To correct a steady lean, a riderless bicycle shifts this mass sideways under a beam; with 0.28 kg of carriage and guide parts it must give at least 2.4 N m about the machine's middle when 160 mm out. It hangs from the flat underside of a 52 x 50 mm carriage with two M5 threads on the centre line across the travel, 15.5 mm ahead of and behind the carriage's centre. The carriage can run 170 mm to either side before it meets its buffers, a bearing block stands 214 mm to the right of the middle and reaches below the carriage, and cables pass 50 mm ahead of the centre line. One is made a year.

The moment asks for 2.4/(9.81 × 0.16) = 1.53 kg in all, so at least 1.25 kg here. Length is what is scarce: at the right-hand buffer only 214 − 170 = 44 mm remains between the carriage's centre and the bearing block.

A steel block of 80 x 60 x 40 mm reaches 40 mm from its centre and clears the block by 4 mm. It weighs 1.49 kg, which brings the moment to 2.8 N m. Aluminium would need nearly three times the volume. The 60 mm width keeps 20 mm away from the cables.

The block is sawn from 60 x 40 mm flat bar, with no milled faces, since nothing slides on it. Two 5.5 mm holes, 31 mm apart, run right through its height, so it can be unscrewed from below without disturbing the carriage.

The part in CadQuery (millimetres):

```python
"""Balance weight."""

import cadquery as cq

SIDES = (-1, 1)
CLEAR = {2: 2.4, 3: 3.4, 4: 4.5, 5: 5.5, 6: 6.6, 8: 9, 10: 10.5}
WEIGHT_L, WEIGHT_W, WEIGHT_H, WEIGHT_SCREW_Y = 80, 60, 40, 15.5


# With its carriage 1.8 kg, 2.8 N m at the limit switches: it trims 2 degrees of steady lean, and lifts the bicycle off an outrigger at the lowest setting.
# A fall is caught by steering, and at rest by the outriggers
result = (
    cq.Workplane("XY")
    .rect(WEIGHT_L, WEIGHT_W)
    .extrude(-WEIGHT_H)
    .pushPoints([(0, side * WEIGHT_SCREW_Y) for side in SIDES])
    .hole(CLEAR[5])
)
```
